Drones land on two tubular skids, and each skid needs a soft foot on both sides of its leg bracket.

- Skid: tube, 10 mm outside. Distances run along it from its middle.
- The bracket ends at 19 mm and reaches 7 mm below the skid's axis. It must stay off the ground.
- An end cap begins at 111.5 mm. It is fitted after the foot.
- A hard landing puts about 30 N on each foot.
- It is pushed on by hand from the skid's end and must stay put without glue, so that worn ones can be swapped.
- Grass, gravel and wet ground. 12,000 a year.

The foot has to cushion, grip the tube by itself and hold the bracket clear. I press it from foam in a split mould, on a loose pin.

It is 20 mm in diameter, so the ground lies 10 mm below the skid's axis and the bracket has about 3 mm of clearance. How much of that 30 N uses up depends on the foam's grade and needs a test.

The 9 mm bore stretches by a ninth over the 10 mm tube, and that stretch is the only fixing. At 88 mm long the sleeve fits the 92.5 mm between bracket and cap with room to spare, and its length spreads the load along the skid.

Five grooves, 2.5 mm wide at 15 mm pitch, go down to a diameter of 15.5 mm. That leaves about 3 mm of foam over the tube at their floors. The outer edges are rounded to 0.8 mm.

CAD program (CadQuery, mm):

```python
"""Foam sleeve, lying along z. z = 0 is its end beside the bracket, 20 mm from the skid's middle."""

import cadquery as cq

FOAM_D = 20
FOAM_L = 88
FOAM_BORE = 9
FOAM_EDGE = 0.8
FOAM_GROOVES, FOAM_PITCH, FOAM_GROOVE_W, FOAM_GROOVE_D = 5, 15, 2.5, 15.5
FOAM_GROOVES_AT = [FOAM_L / 2 + (k - (FOAM_GROOVES - 1) / 2) * FOAM_PITCH for k in range(FOAM_GROOVES)]

sleeve = cq.Workplane("XY").circle(FOAM_D / 2).circle(FOAM_BORE / 2).extrude(FOAM_L)

for z in FOAM_GROOVES_AT:
    groove = (
        cq.Workplane("XY", origin=(0, 0, z - FOAM_GROOVE_W / 2))
        .circle(FOAM_D)
        .circle(FOAM_GROOVE_D / 2)
        .extrude(FOAM_GROOVE_W)
    )
    sleeve = sleeve.cut(groove)

sleeve = sleeve.edges("%CIRCLE").edges(cq.selectors.RadiusNthSelector(-1)).fillet(FOAM_EDGE)

result = sleeve
```
